- Carries three suction cups under a lifting frame for 3,000 x 1,500 mm sheets.
- Datum: the arm's middle. Two frame tubes, 60 wide, cross above it at ±285, and it hangs from their undersides.
- Cups at -550, 0 and +550, their axes 55 to one side of the arm's. Each is clamped round the arm 45 further along, with two screws 68 apart.
- Worst load: 1.3 kN on one cup, when a neighbouring suction circuit has failed.
- An ejector, 156 long, sits on top between the frame tubes, on two M4 screws 140 apart.
- Stay inside the sheet's 1,500 width.
- 160 a year.

An outer cup hangs 265 beyond its frame tube, so the arm is a short cantilever: 1.3 x 0.265 = 0.34 kN m. The offset of 55 also twists it, which favours a closed section. Tube of 50 x 50 x 4 in S355 sees about 36 MPa in bending and 4 in shear, and it drops about 0.5 mm at the loaded cup: 0.16 as a cantilever, and 0.35 more because the 570 between the frame tubes bends too.

At 50 wide it passes between clamp screws 68 apart, so the cups need no holes in the arm and can be slid along it when they are set.

The length is 1,280. The outer clamp is centred at 595, so 45 of tube remains beyond it, and the end stays well inside the sheet's edge. Two M4 threads at 80 and 220, in the top wall only, hold the ejector in the free space between the frame tubes. The arm is sawn, drilled, and painted after welding.

The model, in CadQuery:

```python
"""Cross arm."""

import cadquery as cq

SIDES = (-1, 1)
CROSS_ARM = (50, 50, 4)
CROSS_ARM_LENGTH = 1280
EJECTOR_Y, EJECTOR_SCREWS = 150, 140


def stock(section, length):
    """A length of bar or of cold-formed tube (EN 10219), centred on the origin."""
    w, h, wall = section
    inside = (
        cq.Workplane("XY")
        .box(w - 2 * wall, length, h - 2 * wall)
        .edges("|Y")
        .fillet(wall)
    )
    return cq.Workplane("XY").box(w, length, h).edges("|Y").fillet(2 * wall).cut(inside)


screws = (
    cq.Workplane("XY")
    .pushPoints([(0, EJECTOR_Y + a * EJECTOR_SCREWS / 2) for a in SIDES])
    .circle(4 / 2)
    .extrude(CROSS_ARM[0])
)

result = stock(CROSS_ARM, CROSS_ARM_LENGTH).cut(screws)
```
